How does a nest box hang on a wall? By this part, fixed flat against the box's rear face. Heights are from the bottom of the box. The back wall has 2 mm pilots, 9.5 mm deep, at height 130, 9 mm either side of the middle, and at height 70 on the middle. The roof's rear edge sticks out 4.4 mm behind that face between heights 153.1 and 166.3, and nail heads on it leave 73 mm clear across the middle. Rain running down this part's front must land on the roof. Two 4 mm wall screws, 50 mm apart one above the other, are driven from the front above the roof. A cat puts 40 N on the roof 117.5 mm ahead of the rear face; the box adds 5 N at 50 mm and its load 20 N at 86 mm. Nothing may rise above 270 mm. 20,000 a year.

I take a pine strip, 37 x 12 mm and 200 mm long, with its grain upright. It runs from height 44 to 244. The low foot matters: the box tips about it, 86 mm below the upper screws, so the loads pull them with (40 x 117.5 + 5 x 50 + 20 x 86) / 86 = 78 N in all.

A routed housing, 15 mm high and 5 mm deep, takes the roof's edge with 0.6 mm to spare behind it, so water lands on the roof. The 7 mm left there is the weakest section. If the foot finds no support it sees (40 x 126 + 5 x 58 + 20 x 94) / (37 x 7² / 6) = 24 MPa, and clear pine breaks near 80.

The wall holes are 5 mm, at 181 and 231 mm, clear above the roof. The three 3.2 mm holes are countersunk 8 mm wide from the rear, which sinks the heads 1 mm. A 3 x 20 screw then reaches 9 mm into the back wall.

The model, in CadQuery:

```python
"""Batten."""

import cadquery as cq

BOARD = 12
BATTEN_WIDTH, BATTEN_TOP = 37, 244
BATTEN_LENGTH = 200
BATTEN_BOTTOM = BATTEN_TOP - BATTEN_LENGTH
MOUNT_D, MOUNT_Z = 5, (181, 231)  # for 4 mm wall screws
HOUSING_Z, HOUSING_WIDTH, HOUSING_DEPTH = 152, 15, 5  # takes the roof's rear edge, so the batten drains onto the cover
BATTEN_SCREWS = [(-9, 130), (9, 130), (0, 70)]  # x and z; the upper two take the pull
BATTEN_SCREW = (3, 20)
SCREW_HOLE, HEAD_SUNK = 3.2, 1  # the batten's screws are sunk to reach further into the back wall
BATTEN_SINK = 2 * (BATTEN_SCREW[0] + HEAD_SUNK)
FROM_FRONT = (True, False, False)
FACE_BACK = cq.Workplane("ZX", origin=(0, BOARD, 0))  # local x is z, local y is x

housing = cq.Workplane(origin=(0, 0, HOUSING_Z)).box(
    BATTEN_WIDTH, HOUSING_DEPTH, HOUSING_WIDTH, centered=FROM_FRONT
)

batten = (
    cq.Workplane(origin=(0, 0, BATTEN_BOTTOM))
    .box(BATTEN_WIDTH, BOARD, BATTEN_LENGTH, centered=FROM_FRONT)
    .cut(housing)
    .copyWorkplane(FACE_BACK)
    .pushPoints([(z, 0) for z in MOUNT_Z])
    .hole(MOUNT_D)
    .copyWorkplane(FACE_BACK)
    .pushPoints([(z, x) for x, z in BATTEN_SCREWS])
    .cskHole(SCREW_HOLE, BATTEN_SINK, 90)
)

result = batten
```
